The swinging track arms of a firefighting robot are open on their outer side, between a large and a small wheel. Stones and hose must be kept out of that gap.
- Datum: the large wheel's axis and the arm's outer face. The small wheel's axis is 397 away, and slides 5 each way to tension the track.
- Toothed wheel discs: radius 157.8 and 78.2, outer faces 29 beyond the arm. Both turn, and must stay free.
- The track runs straight from wheel to wheel, and its teeth must not touch the cover.
- The arm can carry the cover at two points, 155 along and 98 to either side.
- The robot's width limit leaves 95 beyond the arm.
- It gets scraped along walls, sprayed and heated. It comes off whenever the track is changed.

A flat sheet this size would drum and dent, so I fold 1.5 mm DC01 into a shallow hipped roof of four facets. Its edges lie 32 beyond the arm, just inside the track's teeth, and it rises to a short ridge 220 along, 57.5 out over the paint side, well within the 95. Sloping faces also let a wall or a hose slide off.

The long facet towards the small wheel is bent to the other three. The remaining two edges close up as seams, so the whole cover is one flat blank with three bends. With laser and press brake it needs no tool of its own.

The sheet runs on over both wheels, 3 mm above their faces at its ends and more further in. It stops 3 mm short of the small wheel's hub cap even when that is slid right in. The cover narrows from 265 to 155 mm along the arm, as the track does.

With its edges only 25 beyond the arm, it would need an arc cut round each wheel. At its middle the large arc would stand 8 mm above the wheel's face, and stones up to that size would get in. The small arc would leave 6 mm open, and 10 when its wheel is slid right out.

Beside the track the cover leaves 3 mm to each tooth, but 9 between two teeth and 12 at its corners, so stones up to that size can still get in there. Sheet over the teeth would shut this too, but a stone pressed on it would bend it onto them, and they must not touch it.

A wall meets the ridge first, but a stone pressed against the middle of an end can bend it those 3 mm, onto the wheel. It then rubs without holding it: at 100 N and a friction of 0.5 it drags with 8 N m at most, and the track's drive gives 175.

There is one 6 mm hole in each side facet for an M5 screw. That is half a millimetre over normal clearance, which takes up what the bends are out. Two screws free the cover.

Both sit 155 along, though, and a wall pushes on the ridge, 65 further on. On these two alone, 200 N would put 6.5 N m into the sheet round each 14 mm post, roughly 370 MPa, and DC01 yields at 280 or less. So the cover also rests on two more posts, 270 along and 74 to either side. The ridge then lies between the pairs, which take 87 and 113 N. The 57 N on each further post, 23 mm from the nearest bend, put 1.3 N m into a strip some 46 wide, roughly 75 MPa.

I ask the arm's designer for these two posts, 14 mm thick, and for the first two to be 7 mm longer, 39.5 on their axes. The arm already has M5 threads for the new ones. The screws of the cover on the arm's inner side leave 7 mm of these free, so each post gets a 6 mm stud. Its end is a half ball, which suits the slope however the post is turned, and stands 39.3 from the arm. The cover only rests on these two, so two screws still free it.

The part in CadQuery (millimetres):

```python
"""Outer cover. x runs along the arm from the large wheel's axis; z is counted from the robot's middle plane, so the arm's outer face is z = 330."""

from math import asin, cos, degrees, pi, sin, sqrt, tan
import cadquery as cq

CLEAR = {3: 3.4, 4: 4.5, 5: 5.5, 6: 6.6, 8: 9, 10: 11, 12: 13}
FLIPPER_L = 397
TOOTH_PITCH = 20
BIG_TEETH = 50
TIP_TEETH = 25
CORD_DEPTH = 1.4
BIG_R, TIP_R = (n * TOOTH_PITCH / 2 / pi - CORD_DEPTH for n in (BIG_TEETH, TIP_TEETH))
TAPER = asin((BIG_R - TIP_R) / FLIPPER_L)
COVER_POSTS = [(155, 98), (155, -98)]  # it is screwed to these, and only rests on two more, 270 along and 74 to either side
SKIN, SKIN_R, SEAM = 1.5, 1.5, 0.04  # painted sheet, its bend radius, half a weld gap
COVER_X = 362  # 3 above the wheels' faces
COVER_RIDGE = (220, 35, 386)
COVER_GAP = 6
COVER_INSET = 8.5


def normal(facet):
    corners = [cq.Vector(c) for c in facet]
    return sum((a.cross(b) for a, b in zip(corners, corners[1:] + corners[:1])), cq.Vector()).normalized()


def sides(facet):
    return list(zip(facet, facet[1:] + facet[:1]))


def fold_sheet(facets, folds, relief=4):
    """Joins convex facets by the bends between the pairs in folds. Other shared sides are weld seams; a corner of three facets is relieved."""
    across = {(b, a): facet for facet in facets for a, b in sides(facet)}
    bent = {pair for i, j in folds for pair in ((facets[i], facets[j]), (facets[j], facets[i]))}
    crowded = {c for facet in facets for c in facet if sum(c in other for other in facets) > 2}
    flats, bends = [], []

    def setback(facet, a, b):
        other = across.get((a, b))
        if other is None:
            return 0
        if (facet, other) in bent:
            return SKIN_R * tan(normal(facet).getAngle(normal(other)) / 2)
        return SEAM

    for facet in facets:
        plane = cq.Plane(origin=facet[0], normal=normal(facet))
        lines = []
        for a, b in sides(facet):
            p, q = plane.toLocalCoords(cq.Vector(a)), plane.toLocalCoords(cq.Vector(b))
            way = (q - p).normalized()
            lines.append((p + cq.Vector(-way.y, way.x) * setback(facet, a, b), way))
        corners = [p + u * ((q - p).cross(v).z / u.cross(v).z) for (p, u), (q, v) in zip(lines[-1:] + lines, lines)]
        reliefs = [plane.toLocalCoords(cq.Vector(c)) for c in facet if c in crowded]
        flats.append(
            cq.Workplane(plane)
            .polyline([(c.x, c.y) for c in corners])
            .close()
            .extrude(SKIN)
            .cut(cq.Workplane(plane).pushPoints([(c.x, c.y) for c in reliefs]).circle(relief).extrude(SKIN))
        )

    for i, j in folds:
        a, b = next(side for side in sides(facets[i]) if across.get(side) == facets[j])
        start, n = cq.Vector(a), normal(facets[i])
        way = (cq.Vector(b) - start).normalized()
        spans = []
        for k, side in ((i, (a, b)), (j, (b, a))):
            corners = [v.Center() - start for v in flats[k].vertices().vals()]
            inset = setback(facets[k], *side)
            spans.append(sorted(p.dot(way) for p in corners if abs(p.cross(way).Length - inset) < 1e-4))
        low, high = max(spans[0][0], spans[1][0]), min(spans[0][-1], spans[1][-1])
        edge = start + n.cross(way) * setback(facets[i], a, b)
        bends.append(
            cq.Workplane(cq.Plane(origin=edge + way * low, xDir=way, normal=way.cross(n)))
            .rect(high - low, SKIN, centered=False)
            .revolve(degrees(n.getAngle(normal(facets[j]))), (0, -SKIN_R), (1, -SKIN_R))
        )

    first, *others = [body.val() for body in flats + bends]
    return cq.Workplane(obj=first.fuse(*others, tol=1e-4).clean())


def cover_corner(radius, centre, way):
    """Where a cover's edge, just inside the track's teeth, ends beside a wheel's rim."""
    offset = radius - COVER_INSET
    distance = way * sqrt((radius + COVER_GAP) ** 2 - offset ** 2)
    return (
        centre + offset * sin(TAPER) + distance * cos(TAPER),
        offset * cos(TAPER) - distance * sin(TAPER),
    )


COVER_ROOT, COVER_TIP = cover_corner(BIG_R, 0, 1), cover_corner(TIP_R, FLIPPER_L, -1)


def hip_roof(near, far, base, ridge):
    """Four facets over a trapezium: towards near, towards far, above and below."""
    (a, b), (c, d), (e, f) = (((u, v, z), (u, -v, z)) for u, v, z in ((*near, base), (*far, base), ridge))
    return [(a, b, f, e), (e, f, d, c), (a, e, c), (b, d, f)]


COVER_FACETS = hip_roof(COVER_ROOT, COVER_TIP, COVER_X, COVER_RIDGE)


def screw_seat(at, facet):
    """A plane on the facet's inner face, straight above a post."""
    n, foot = normal(facet), cq.Vector(*at, 0)
    height = (cq.Vector(facet[0]) - foot).dot(n) / n.z
    return cq.Plane(origin=(*at, height), normal=n)


folds = [(0, 1), (1, 2), (1, 3)]

result = fold_sheet(COVER_FACETS, folds)
for at in COVER_POSTS:
    seat = screw_seat(at, COVER_FACETS[2 + (at[1] < 0)])
    result = result.cut(cq.Workplane(seat).circle((CLEAR[5] + 0.5) / 2).extrude(SKIN))
```
